An overhead camera looks straight down at parts 880 mm below and resolves 0.18 mm per pixel. It has to be held on the upright face of a 40 mm square beam. The datum is the midpoint between the beam's two M5 threads, which are 60 mm apart on the face's centre line. The camera's two M3 screws are 20 mm apart and 55 mm above that datum, and pass through a 13 mm spacer. Camera and lens weigh 0.14 kg, with their centre 27.5 mm in front of the mounting face. The camera's height must be adjustable by a few millimetres at set-up. Nearby machinery shakes the beam lightly. One per machine, 100 a year.

What matters here is tilt: over 880 mm a small angle moves the picture. A flat plate of 3 mm S235 is stiff enough. The camera's weight gives about 1.4 N × 29 mm = 40 N·mm. Over the 35 mm of free plate above the beam that tilts it 0.00004 rad, or 0.03 mm at the parts. A shake of 1 g adds as much again. In 1.5 mm sheet the same shake would move the picture 0.26 mm, more than a pixel.

The plate is laser-cut, 80 × 95 mm, with 5 mm corners. Two upright slots, 5.5 × 16 mm and 60 mm apart, let it slide 5 mm up or down on its M5 screws. Two 3.4 mm holes take the camera's screws. It needs no fold, and is coated black.

The model, in CadQuery:

```python
"""Camera plate."""

import cadquery as cq

BRACKET = 3
CAMERA_RISE = 55
CAMERA_SCREWS = 20
CAMERA_PLATE_SCREWS = 60
CLEAR = {3: 3.4, 4: 4.5, 5: 5.5, 6: 6.6, 8: 9, 10: 11}  # ISO 273 medium
STANDING = (True, True, False)


def pair(x=0, y=0, at=(0, 0)):
    return [(at[0] + i * x / 2, at[1] + i * y / 2) for i in (-1, 1)]


slots = (
    cq.Workplane("XY")
    .pushPoints(pair(CAMERA_PLATE_SCREWS))
    .box(CLEAR[5], 16, BRACKET, centered=STANDING)
    .edges("|Z")
    .fillet(2.7)
)

plate = (
    cq.Workplane("XY")
    .center(0, CAMERA_RISE / 2)
    .box(CAMERA_PLATE_SCREWS + 20, CAMERA_RISE + 40, BRACKET, centered=STANDING)
    .edges("|Z")
    .fillet(5)
    .cut(slots)
    .faces(">Z")
    .workplane(origin=(0, 0, 0))
    .pushPoints(pair(CAMERA_SCREWS, 0, (0, CAMERA_RISE)))
    .hole(CLEAR[3])
)

result = plate
```
